We need the cover for a slide-in fan tray, 3,000 a year. Air enters through it, and it must keep the tray's side walls from spreading. Datum: floor underside, middle of the connector end; x right, y toward the handle, z up, in mm.

- Pan: side walls x±87.7 to ±88.7, tops z42; end wall's outer face y0, with a 6-32 nut at x0,z37.5. Pads at y62/162/262 are 29 long and reach x±90.2. A 4.2 post leaves the left wall at y162,z34.
- Faceplate: inner face y320, M3 clearance holes x±35,z36; its side flanges begin at x±83.5.
- Latch teeth: right wall, y288–298, z6–30, out to x93.
- Fans: centres (8.5,103),(8.5,243), bore 115.6, hub 54, tops z39.
- Bay: opening 181 x 46; sprung earth strips at x±85,z44.4 must be touched.

No opening over the blades may exceed 8 mm.

The lid is 1 mm DC01 steel, turret-punched. One stroke of a form die then folds the edges and raises the grilles, and side punches pierce the three screw holes true to the folds.

- Skirts run outside the pan's walls, and six 30 mm tabs tuck inside, so the walls are held both ways. The skirts open at the tabs, which also frees the pads and the post. The right skirt is cut away round the latch's teeth.
- Hexagons of 5.3 mm at 6.4 mm pitch leave 69% open and measure 6.1 mm across corners. The grille is wider than the fan's bore, so air also enters from the side over the fan.
- The middle of each grille is raised 1.5 mm for stiffness, to z 45.5, still under the opening.
- Two dimples reach z 44.8 and lift the earth strips by 0.4 mm.
- A round ear takes the 6-32 screw. An edge folded down behind the faceplate has holes for two M3 clinch nuts.

The model, in FreeCAD:

```python
"""Lid."""

import math

import FreeCAD as App
import Part
from FreeCAD import Vector

WIDTH, HEIGHT, LENGTH = 180, 44, 320
T, R = 1, 1  # sheet and inside bend radius of pan and lid
BEND = T + R
LID_X = WIDTH / 2
PAN_X = LID_X - T - 0.3
WALL_X = PAN_X - T  # inner face of the side walls
WALL_Z = HEIGHT - BEND
SKIRT_Z, LIP_Z, EAR_R, EAR_BLEND = 3.5, 37.5, 4.6, 1
SKIRT_Y, SLIT = 0.5, 1.2
LID_END = LENGTH - 0.5
TAB_X, TAB_L, TAB_Z = WALL_X - 0.3, 30, 31  # tabs that tuck inside the pan and hold its walls
TAB_YS = (62, 162, 262)
DIMPLE_X, DIMPLE_Y, DIMPLE_D, DIMPLE_H = 85, 12, 2.6, 0.8
LID_SCREW_HOLE = 4.2
M3_CLINCH = 4.2
SIDE_SCREW_Z = 36
BROW_X, BROW_SCREW_XS = 82, (-35, 35)  # the lid's brow is folded down behind the faceplate and screwed to it
FAN_X, FAN_YS = 8.5, (103, 243)
LID_GRILLE = {"af": 5.3, "pitch": 6.4, "hub": 21, "reach": 63.5}
CROWN_R, CROWN_FOOT, CROWN_H = 53.5, 57, 1.5
HANDLE_Z = 18
LEAF_T = 1
LEAF_R = 4
LEAF_W = 14
LEAF_Z = HANDLE_Z - LEAF_W / 2
SLOT_PLAY = 1
NOTCH_Y = TAB_YS[2] + TAB_L / 2
NOTCH_Z = LEAF_Z + LEAF_W + LEAF_R + LEAF_T + SLOT_PLAY  # the right skirt clears the teeth


def at_y(y):
    """Sketch plane across the tray: x and z, facing the connector end."""
    return App.Placement(Vector(0, y, 0), App.Rotation(Vector(1, 0, 0), 90))


def at_x(x):
    """Sketch plane along the tray: y and z."""
    return App.Placement(Vector(x, 0, 0), App.Rotation(Vector(1, 1, 1), 120))


def block(x0, y0, z0, x1, y1, z1):
    return Part.makeBox(x1 - x0, y1 - y0, z1 - z0, Vector(x0, y0, z0))


def arc(a, b, c):
    return Part.Arc(a, b, c).toShape()


def extruded(plane, edges, length):
    """A closed outline, drawn in a sketch plane and extruded along its normal."""
    body = Part.Face(Part.Wire(edges)).extrude(Vector(0, 0, length))
    body.Placement = plane
    return body


def folded(plane, middle_line, length):
    """A strip of sheet, bent square at the corner of its middle line."""
    start, corner, end = [Vector(x, y, 0) for x, y in middle_line]
    a, b = start - corner, end - corner
    u, v = Vector(a).normalize(), Vector(b).normalize()
    half, mid = T / 2, R + T / 2
    outer = mid - (R + T) * math.sqrt(0.5)
    inner = mid - R * math.sqrt(0.5)

    def at(i, j):
        return corner + u * i + v * j

    leg_a = Part.makePolygon([at(mid, half), at(a.Length, half), at(a.Length, -half), at(mid, -half)])
    leg_b = Part.makePolygon([at(-half, mid), at(-half, b.Length), at(half, b.Length), at(half, mid)])
    edges = [
        *leg_a.Edges,
        arc(at(mid, -half), at(outer, outer), at(-half, mid)),
        *leg_b.Edges,
        arc(at(half, mid), at(inner, inner), at(mid, half)),
    ]
    return extruded(plane, edges, length)


def grille(kind):
    """Middles of the hexagons of both grilles in one sheet."""
    span, pitch = range(-13, 14), kind["pitch"]
    lattice = [((i + j % 2 / 2) * pitch, j * pitch * math.sin(math.pi / 3)) for j in span for i in span]
    return [(FAN_X + x, fan_y + y) for fan_y in FAN_YS for x, y in lattice if kind["hub"] < math.hypot(x, y) < kind["reach"]]


def hexagons(kind, z):
    radius = kind["af"] / 2 / math.cos(math.pi / 6)
    depth = 2 * T + CROWN_H
    angles = [math.radians(30 + 60 * i) for i in range(6)]
    corners = [Vector(radius * math.cos(a), radius * math.sin(a), z - depth) for a in angles]
    punch = Part.Face(Part.makePolygon(corners + corners[:1])).extrude(Vector(0, 0, 2 * depth))
    return [punch.translated(Vector(x, y, 0)) for x, y in grille(kind)]


def lid_rises(drop=0):
    """The two crowns and two dimples above the lid's upper face, or its underside."""
    z = HEIGHT - drop
    crowns = [Part.makeCone(CROWN_FOOT, CROWN_R, CROWN_H, Vector(FAN_X, y, z)) for y in FAN_YS]
    dimples = [
        Part.makeCone(DIMPLE_D / 2 + DIMPLE_H, DIMPLE_D / 2, DIMPLE_H, Vector(s * DIMPLE_X, DIMPLE_Y, z))
        for s in (-1, 1)
    ]
    return crowns + dimples


top, under = HEIGHT - T / 2, HEIGHT - T
lid = folded(at_y(LID_END), [(0, top), (LID_X - T / 2, top), (LID_X - T / 2, SKIRT_Z)], LID_END - SKIRT_Y)
lid = lid.cut(block(LID_X - BEND - T / 2, 0, WALL_Z - SLIT, LID_X, R + SLIT, HEIGHT))  # corner relief
lid = lid.cut(block(0, 0, under, LID_X, R, HEIGHT))
lip = folded(at_x(0), [(-T / 2, LIP_Z), (-T / 2, top), (R + 0.1, top)], LID_X)
lid = lid.fuse(lip.common(block(0, -T, 0, LID_X, R, HEIGHT)))
for y in TAB_YS:
    lid = lid.cut(block(TAB_X - BEND - T / 2, y - TAB_L / 2 - SLIT, 0, LID_X, y + TAB_L / 2 + SLIT, HEIGHT))
    lid = lid.fuse(
        folded(at_y(y + TAB_L / 2), [(TAB_X - 2 * BEND, top), (TAB_X - T / 2, top), (TAB_X - T / 2, TAB_Z)], TAB_L)
    )
lid = lid.cut(block(0, LENGTH - BEND - T / 2, under, BROW_X + SLIT, LENGTH, HEIGHT))
lid = lid.fuse(folded(at_x(0), [(LENGTH - 2 * BEND, top), (LENGTH - T / 2, top), (LENGTH - T / 2, TAB_Z)], BROW_X))
lid = lid.cut(Part.makeCylinder(M3_CLINCH / 2, T, Vector(BROW_SCREW_XS[1], LENGTH, SIDE_SCREW_Z), Vector(0, -1, 0)))
lid = lid.fuse(lid.mirror(Vector(0, 0, 0), Vector(1, 0, 0))).removeSplitter()

# screw ear below the lip, blended into its edge
blend_x = math.sqrt((EAR_R + EAR_BLEND) ** 2 - EAR_BLEND**2)
share = EAR_R / (EAR_R + EAR_BLEND)
ear_x, ear_z = blend_x * share, LIP_Z - EAR_BLEND * share
blend_mid = (math.pi / 2 + math.asin(EAR_BLEND / (EAR_R + EAR_BLEND))) / 2  # angle halfway along the blend
mid_x = blend_x - EAR_BLEND * math.cos(blend_mid)
mid_z = LIP_Z - EAR_BLEND + EAR_BLEND * math.sin(blend_mid)
ear_top = Part.makePolygon(
    [
        Vector(blend_x, LIP_Z, 0),
        Vector(2 * EAR_R, LIP_Z, 0),
        Vector(2 * EAR_R, WALL_Z, 0),
        Vector(-2 * EAR_R, WALL_Z, 0),
        Vector(-2 * EAR_R, LIP_Z, 0),
        Vector(-blend_x, LIP_Z, 0),
    ]
)
ear = extruded(
    at_y(0),
    [
        *ear_top.Edges,
        arc(Vector(-blend_x, LIP_Z, 0), Vector(-mid_x, mid_z, 0), Vector(-ear_x, ear_z, 0)),
        arc(Vector(-ear_x, ear_z, 0), Vector(0, LIP_Z - EAR_R, 0), Vector(ear_x, ear_z, 0)),
        arc(Vector(ear_x, ear_z, 0), Vector(mid_x, mid_z, 0), Vector(blend_x, LIP_Z, 0)),
    ],
    T,
)
lid = lid.fuse(ear)
lid = lid.cut(Part.makeCylinder(LID_SCREW_HOLE / 2, T, Vector(0, 0, LIP_Z), Vector(0, -1, 0)))
lid = lid.cut(block(LID_X - T, NOTCH_Y, 0, LID_X, LENGTH, NOTCH_Z))
lid = lid.multiFuse(lid_rises())
lid = lid.cut(lid_rises(T)).removeSplitter()

result = lid.cut(hexagons(LID_GRILLE, HEIGHT)).removeSplitter()
Part.show(result)
```
